Hold a worm in a camera head's drive so that its mesh can be set from outside. Datum: worm axis Z, zero at the wheel's middle, motor toward +Z; the wheel's axis is at X −21.2.

- Two 16 x 5 bearings, outer faces at Z ±16.2; an M17 x 1 ring loads them from −Z.
- Wheel: 34 across, 6 wide, hub 20 across. The part goes in past it, 4.2 mm out of mesh, then slides in.
- Housing: seat at Z 17.5, X −10 to 3, Y ±15. Beside it is a slot 24 wide, centred at Y −2.5, X 3.8 to 18, Z 18 to 21. M3 screws at Z 21, Y 6.5 and −11.5, push toward the wheel. M4 threads are at X −6, Y ±11.2.
- A 5.5 mm screw head at X 15.5, Y 15.5 reaches down to Z 15.
- A coupling, 12 across, turns on the worm's axis from Z 17.8 on.
- Nothing beyond Z 23.5.

The worm pushes along Z with 188 N, 375 N in a knock. 2,000 a year.

This block of 6061, 20 x 30 mm in section, is sawn from flat bar. One 16 mm bore takes both bearings in a single set-up, so they line up. It ends in a shoulder at Z 16.2; at the other end are 5.3 mm of M17 thread for the ring.

A tab, 3 mm thick and 0.04 mm narrower than the slot, reaches through it. It lets the block move only toward the wheel or away from it, and the set screws push on it. The two M4 screws run the block's full length through 4.6 mm holes, which leave 0.3 mm each way for setting the mesh.

The side toward the wheel has an 8 mm slot for its 6 mm face. The slot is open at the seat end, so the block can pass the wheel on its way in. The face beside it stays 1.2 mm off the hub. One corner is scalloped, since it would otherwise hit the screw head while the block is still 4.2 mm out.

The part in FreeCAD (millimetres):

```python
"""Carrier."""

import FreeCAD as App
import Part
from FreeCAD import Vector

M17 = (17, 1, 16)
LEAD_IN = 0.3
JACK_Z = (6.5, -11.5)
WORM_BEARING_D = 16
WORM_BEARING_W = 5
WORM_BEARING_X = 11.2  # inner face of each 688 bearing
WORM_BEARING_OUT = WORM_BEARING_X + WORM_BEARING_W
CARRIER_W, CARRIER_H, CARRIER_END, CARRIER_SEAT, CARRIER_MOUTH, CARRIER_THREAD = 20, 30, -22, 17.5, 13, 5.3
CARRIER_SCREWS = [(-6, -11.2), (-6, 11.2)]
CARRIER_HOLE = 4.6
WHEEL_SLOT_W, WHEEL_SLOT_FROM, WHEEL_SLOT_FLOOR, SCALLOP_D, SCALLOP_DEPTH = 8, -10.7, 5, 8, 3.5
MESH_SHIFT = 4.2  # the carrier passes the wheel so far out of mesh, then slides in along its guide
WAY_Z = sum(JACK_Z) / 2
WAY_W = 24
TAB_FROM, TAB_TO, TAB_END, TAB_R, TAB_PLAY, TAB_LEAD_IN = 6.8, 9.8, 22.8, 1, 0.04, 0.4  # the tab runs in the housing's slot, and the M3 set screws push on it
NEMA_HOLES = 31
DAMPER_EARS = [(s * NEMA_HOLES / 2, s * NEMA_HOLES / 2) for s in (-1, 1)]


def turned(points):
    """A solid of revolution about Z through (radius, z) points."""
    profile = Part.makePolygon([Vector(r, 0, z) for r, z in points + points[:1]])
    return Part.Face(profile).revolve(Vector(0, 0, 0), Vector(0, 0, 1), 360)


def carrier_tab():
    width = WAY_W - TAB_PLAY
    tab = Part.makeBox(TAB_TO - TAB_FROM, width, TAB_END - CARRIER_SEAT,
                       Vector(TAB_FROM, WAY_Z - width / 2, CARRIER_SEAT))
    middle = (CARRIER_SEAT + TAB_END) / 2
    tab = tab.makeFillet(TAB_R, [e for e in tab.Edges if abs(e.CenterOfMass.z - middle) < 0.01])
    return tab.makeChamfer(TAB_LEAD_IN, [e for e in tab.Edges if e.CenterOfMass.z > TAB_END - 0.01])


def wheel_slot():
    x, r = -WHEEL_SLOT_FLOOR, WHEEL_SLOT_W / 2
    left, right = Vector(x, -r, WHEEL_SLOT_FROM), Vector(x, r, WHEEL_SLOT_FROM)
    end = Part.Arc(left, Vector(x, 0, WHEEL_SLOT_FROM - r), right).toShape()
    sides = Part.makePolygon([right, Vector(x, r, TAB_END), Vector(x, -r, TAB_END), left])
    return Part.Face(Part.Wire([end] + sides.Edges)).extrude(Vector(-CARRIER_W / 2, 0, 0))


SCALLOP_AT = (DAMPER_EARS[1][0] - MESH_SHIFT, DAMPER_EARS[1][1])

bore, thread_r, mouth = WORM_BEARING_D / 2, M17[0] / 2, CARRIER_MOUTH / 2
part = Part.makeBox(CARRIER_W, CARRIER_H, CARRIER_SEAT - CARRIER_END,
                    Vector(-CARRIER_W / 2, -CARRIER_H / 2, CARRIER_END))
for x, y in CARRIER_SCREWS:
    part = part.cut(Part.makeCylinder(CARRIER_HOLE / 2, CARRIER_SEAT - CARRIER_END, Vector(x, y, CARRIER_END)))
part = part.fuse(carrier_tab())
part = part.cut(turned([(0, CARRIER_END), (thread_r + LEAD_IN, CARRIER_END), (thread_r, CARRIER_END + LEAD_IN), (thread_r, CARRIER_END + CARRIER_THREAD), (bore, CARRIER_END + CARRIER_THREAD),
                        (bore, WORM_BEARING_OUT), (mouth, WORM_BEARING_OUT), (mouth, CARRIER_SEAT), (0, CARRIER_SEAT)]))
part = part.cut(wheel_slot())  # open toward the seat, so that it passes the wheel
part = part.cut(Part.makeCylinder(SCALLOP_D / 2, SCALLOP_DEPTH, Vector(*SCALLOP_AT, CARRIER_SEAT - SCALLOP_DEPTH)))  # passes the head of a damper screw

result = part.removeSplitter()
Part.show(result)
```
